The two front arms of a quadcopter meet in this part, inside the plastic nose of the fuselage. Datum: fuselage axes, X forward, Y left, Z up, in mm.

- Arm roots seat outside the 1.8 mm shell at (142, ±44, −45), facing ±64° from X and 12° downward.
- Each root brings four M3 screws on 42 × 23 mm, two 3 mm dowels that reach 3 mm past the shell, and wires through a 14 mm hole. The dowels stand one above the other, 18 mm apart and 17 mm forward of the root's middle along its face.
- The deck above ends in two bosses at (122.5, ±26, −19), each with an M3 screw and a 6 mm spigot.
- The payload frame hangs on two M3 screws from below at (140, ±14), seated at z −73, and on two stays screwed sideways at (177, ±12, −38).
- Each arm lifts 45 N at 351 mm from its root. The payload pulls 79 N in a hard landing.
- 10,000 a year.

Each arm brings 45 N × 351 mm = 15.8 N·m. Across the 23 mm screw pitch that is about 343 N per screw, steady enough to want metal threads. Ten thousand a year suits die casting, in A380.

The body is a hollow wedge that fills the corner between the two root faces and is open toward the tail, so the core pulls straight out. Behind each root the wall is 5 mm thick, which gives the M3 screws their thread. The other walls are 2.4 mm.

Two seats stand on the roof for the deck's bosses and are bored for their spigots. Two feet reach down to the payload screws; they lie across the pull, so a slide forms them. A horn 24 mm wide and 7 mm high runs forward, so that the stays screw onto its sides. Holes and threads are cut after casting, which places both roots and the deck accurately to each other. Paint finishes the part.

The pocket's inside corners and the roots of the feet, seats and horn have radii of 1 mm, because a casting can crack where they are sharp. The seats' front edges are rounded by 0.4 mm, so that the radius at their roots runs round the corners.

The part in build123d (millimetres):

```python
"""Front yoke."""

from collections import namedtuple
from math import radians, tan
from build123d import *

def way(heading, rise=0):
    """Unit vector, heading degrees from +X toward +Y and rise degrees above that plane."""
    return Vector(1, 0, 0).rotate(Axis.Y, -rise).rotate(Axis.Z, heading)


def facet(at, heading, rise=0, lean=0):
    """A plane through a point; lean turns its normal about Y, from up toward forward."""
    return Plane(at, z_dir=way(heading, rise).rotate(Axis.Y, lean))


def frame(at, z, x=None):
    return Plane(at, x_dir=x, z_dir=z).location


def point(place, *at):
    return (place * Pos(*at)).position


def heading_of(place, *along):
    return point(place, *along) - place.position


Drilled = namedtuple("Drilled", "at along d depth tap tap_depth ream", defaults=(0, 0, 0))
SIDES = (1, -1)  # left, right
CUT = Mode.SUBTRACT
PITCH = {2: 0.4, 2.5: 0.45, 3: 0.5, 4: 0.7}  # ISO 261 coarse threads
DRAFT = 1
CAST_DRAFT = 2
SLOPE = tan(radians(DRAFT))
INSIDE_R = 1  # inside corners, where a sharp casting can crack
WALL = 1.8
BELLY = -75
TAIL = -170
NOSE_LEAN = 12
CHIN = (167, 0, -48)
Arm = namedtuple("Arm", "root heading rise length socket post_x neck_top neck_d cant fold park")
ARMS = {
    "front": Arm(root=(142, 44, -45), heading=64, rise=-12, length=351, socket=84, post_x=20, neck_top=80, neck_d=21, cant=4, fold=113, park=29),
    "rear": Arm(root=(-145, 34, 61), heading=126, rise=0, length=312, socket=50, post_x=8, neck_top=90, neck_d=30, cant=-3, fold=125, park=9),
}
ROOT_BOLTS = [(y, z) for y in (-21, 21) for z in (-11.5, 11.5)]
WIRE_WAY = 14
ROOT_DOWELS, DOWEL = [(-17, z) for z in (-9, 9)], (3, 4.8)
HORN_AT = (177, -38)
HORN_HALF = 12
MOUNT_FRONT_BOLT = (140, 14)
RETAINER_X = -123
RETAINER_SEAT = 79.5
BULKHEAD_FEET, BULKHEAD_BOLTS, BULKHEAD_PIPS = ([(s * y, z) for s in SIDES] for y, z in ((24, 3.5), (42, 64.5), (42, 57)))
YOKE_BOLTS, YOKE_SEAT, YOKE_SPIGOT = [(122.5, s * 26) for s in SIDES], -19, (6, 1.5)
YOKE_PAD, YOKE_WALL = 5, 2.4
YOKES = {"front": (116, -63, -25), "rear": (-115, 43, 78.5)}  # open face, bottom, top
YOKE_HALF = {"front": 55, "rear": 52}


def outline(corners, radius=0, grow=0):
    with BuildSketch() as sketch:
        area = sum(a[0] * b[1] - a[1] * b[0] for a, b in zip(corners, [*corners[1:], corners[0]]))
        Polygon(*(corners if area > 0 else corners[::-1]), align=None)
        if grow:
            offset(amount=grow, kind=Kind.INTERSECTION)
        if radius:
            fillet(sketch.vertices(), radius)
    return sketch.sketch


def oblong(length, width, radius=0, at=((0, 0),)):
    with BuildSketch() as sketch:
        with Locations(*at):
            RectangleRounded(length, width, radius) if radius else Rectangle(length, width)
    return sketch.sketch


def station(x):
    """Sketch plane across X; its coordinates are Y and Z."""
    return Plane.YZ.offset(x)


def pad(sketch, plane, height, taper=0, mode=Mode.ADD, both=False):
    extrude(plane * sketch, amount=abs(height), dir=plane.z_dir * (1 if height > 0 else -1), taper=taper, both=both, mode=mode)


def rod(at, along, d, length, taper=0):
    plane = Plane(at, z_dir=along)
    if taper:
        return Solid.make_cone(d / 2, d / 2 - length * tan(radians(taper)), length, plane)
    return Solid.make_cylinder(d / 2, length, plane)


def boss(at, along, d, length, taper=0):
    add(rod(at, along, d, length, taper))


def drill(holes):
    """Drilled holes with their 118 degree points; threads are plain, at the major diameter."""
    tools = []
    for hole in holes:
        r, wide, reach = hole.d / 2, (hole.tap or hole.ream) / 2, hole.tap_depth or hole.depth - 0.5
        mouth = [(wide, -0.5), (wide, reach), (r, reach)] if wide else [(r, -0.5)]
        half = Plane.XZ * outline([(0, -0.5), *mouth, (r, hole.depth), (0, hole.depth + r / tan(radians(59)))])
        tools.append(frame(hole.at, hole.along) * Solid.revolve(half.face(), 360, Axis.Z))
    add(tools, mode=CUT)


def tapped(at, along, size, depth):
    return Drilled(tuple(at), tuple(along), round(size - PITCH[size], 2), depth + 2 * PITCH[size], size, depth)


def block(x, y, z):
    return Solid.make_box(x[1] - x[0], y[1] - y[0], z[1] - z[0], Plane((x[0], y[0], z[0])))


def within(flats, depth=0):
    """What lies depth or more behind all the flats."""
    solid = block((-260, 260), (-90, 90), (-160, 160))
    for flat in flats:
        solid = solid.split(flat.offset(-depth), Keep.BOTTOM)
    return solid


def root_place(end, side=1):
    """An arm's frame in the fuselage's; its Y points the way that it folds."""
    arm = ARMS[end]
    along = way(side * arm.heading, arm.rise)
    fold = way(side * (arm.heading + (90 if end == "front" else -90)))
    return frame((arm.root[0], side * arm.root[1], arm.root[2]), along.cross(fold), along)


def yoke_body(end, inside=0):
    """The wedge between a pair of hinge roots; inside runs from 0 at its skin to 1 at its pocket."""
    (mouth, low, high), arm, s = YOKES[end], ARMS[end], 1 if end == "front" else -1
    roots = [facet((arm.root[0], side * arm.root[1], arm.root[2]), side * arm.heading, arm.rise).offset(-WALL - inside * YOKE_PAD) for side in SIDES]
    tip = facet(CHIN, 0, 0, NOSE_LEAN) if end == "front" else facet((TAIL, 0, 0), 180)
    walls = [tip.offset(-WALL - 2), facet((mouth, 0, high), 0, 90, s * 1.5), facet((mouth, 0, low), 0, -90, -s * 1.5),
             *(facet((mouth, side * YOKE_HALF[end], 0), side * (90 - s * CAST_DRAFT)) for side in SIDES)]
    return within([*roots, *(wall.offset(-inside * YOKE_WALL) for wall in walls), facet((mouth - 4 * s * inside, 0, 0), 90 + s * 90)])


def yoke_pocket():
    """The room inside, with rounded corners; its sharp rear end lies behind the open face."""
    with BuildPart() as part:
        add(yoke_body("front", 1))
        rear = part.edges().sort_by(Axis.X)[0].center().X
        fillet([edge for edge in part.edges() if edge.center().X > rear + 0.1], INSIDE_R)
    return part.part


def yoke_holes(end):
    holes = []
    for place in (root_place(end, side) for side in SIDES):
        inward = tuple(heading_of(place, -1, 0, 0))
        holes += [tapped(point(place, -WALL, *at), inward, 3, YOKE_PAD + 2.5) for at in ROOT_BOLTS]
        holes += [Drilled(tuple(point(place, -WALL, *at)), inward, DOWEL[0], DOWEL[1] - WALL + 0.5) for at in ROOT_DOWELS]
        holes.append(Drilled(tuple(point(place, -WALL, 0, 0)), inward, WIRE_WAY, YOKE_PAD + 0.5))
    if end == "rear":
        return holes + [tapped((RETAINER_X, 0, RETAINER_SEAT), (0, 0, -1), 4, 8.5), *(tapped((YOKES[end][0], *at), (-1, 0, 0), 3, 6) for at in BULKHEAD_BOLTS)]
    for at in YOKE_BOLTS:
        holes += [tapped((*at, YOKE_SEAT), (0, 0, -1), 3, 10), Drilled((*at, YOKE_SEAT), (0, 0, -1), YOKE_SPIGOT[0], YOKE_SPIGOT[1] + 0.2)]
    holes += [tapped((MOUNT_FRONT_BOLT[0], s * MOUNT_FRONT_BOLT[1], yoke_foot()), (0, 0, 1), 3, 8) for s in SIDES]
    return holes + [tapped((HORN_AT[0], s * HORN_HALF, HORN_AT[1]), (0, -s, 0), 3, 8) for s in SIDES]


def yoke_foot():
    return BELLY + WALL + (MOUNT_FRONT_BOLT[1] + 2) * SLOPE


cast = False

with BuildPart() as part:
    for x, y in YOKE_BOLTS:
        reach = x - YOKES["front"][0]
        pad(oblong(11, 8, 1, [(y, YOKE_SEAT - 4 + reach * tan(radians(0.55)))]), station(x - reach), 2 * reach - 1, 0.55)
    fillet(part.edges().group_by(Axis.X)[-1], 0.4)  # leads the root radius round the seats' front corners
    pad(oblong(2 * HORN_HALF + 0.25, 7, 1, [(0, HORN_AT[1])]), station(HORN_AT[0] - 14), 18, 0.6)
    for s in SIDES:
        boss((MOUNT_FRONT_BOLT[0], s * MOUNT_FRONT_BOLT[1], yoke_foot()), (0, 0, 1), 6.4, 12, -1.5)
    add(yoke_body("front"))  # joins them all, so that the new edges are their roots
    fillet(part.edges(Select.NEW), INSIDE_R)
    add(yoke_pocket(), mode=CUT)
    if not cast:
        drill(yoke_holes("front"))

result = part.part
```
